A clock's pendulum rod needs an end stop on each side, and one stop also holds the rod while the clock is carried. Both stops are the same piece: 20,000 a year.

Take the movement plate's front face as datum.
- The plate is 2 mm thick, with a 3.0 mm reamed hole for each stop.
- The rod is 2 mm thick and hangs parallel to the plate, its axis 3.7 mm in front of it. At the end of its swing that axis must be 2.5 mm from the stop's axis.
- For carrying, a spring presses the rod against one stop with 4 N. The rod must then not wander more than 0.5 mm fore or aft.
- A locking lever, 1 mm thick and centred at the rod's height, comes to rest on the other stop.
- A striking part sweeps past 7.1 mm in front of the plate; within 4.5 mm of the stop's axis it leaves room up to there.

A plain post would end the swing but let a held rod slide fore and aft. A spool does both jobs.

The rod's axis must stop 2.5 mm away, and the rod takes 1 mm of that, so the waist is 3 mm across. It is 1.6 mm wide and centred 3.7 mm above the plate. The 1 mm lever lands on it with 0.3 mm to spare on each side, and a free rod meets the cylinder rather than a slope.

From the waist, 45° cones rise to 6.5 mm. A rod of 1 mm radius can move 0.39 mm either way before it touches a cone, within the 0.5 mm allowed. The front rim ends 6.65 mm above the plate, clear of the part that sweeps past.

The spigot is 3.03 mm, a press fit through the full 2 mm of plate. The load bends it by only 4 × 3.7 = 15 N mm. Free-cutting brass is turned in one chucking, so waist and spigot run true.

The part in OpenSCAD (millimetres):

```openscad
// Banking pin. A spool: it ends the swing, and its cones hold a caught rod fore and aft.
//
// The plate's front face lies at z = 7.5, and +z points forward, away from the plate.

$fn = 96;

PLATE_T = 2;
FRONT_W = 5.5;
FACE_W = FRONT_W + PLATE_T;
PRESS = 0.03;
EDGE = 0.1;
ROD_W = 11.2;
STUD_SEAT = 3;
BANKING_D = 3;
SPOOL_D = 6.5;
SPOOL_WAIST = 1.6;

near = ROD_W - SPOOL_WAIST / 2;
far = ROD_W + SPOOL_WAIST / 2;
cone = (SPOOL_D - BANKING_D) / 2;
stud_r = (STUD_SEAT + PRESS) / 2;
spool_r = SPOOL_D / 2;
waist_r = BANKING_D / 2;
top = far + cone + 0.4;

rotate_extrude()
    polygon([
        [0, FRONT_W],
        [stud_r - EDGE, FRONT_W],
        [stud_r, FRONT_W + EDGE],
        [stud_r, FACE_W],
        [spool_r - EDGE, FACE_W],
        [spool_r, FACE_W + EDGE],
        [spool_r, near - cone],
        [waist_r, near],
        [waist_r, far],
        [spool_r, far + cone],
        [spool_r, top - EDGE],
        [spool_r - EDGE, top],
        [0, top],
    ]);
```
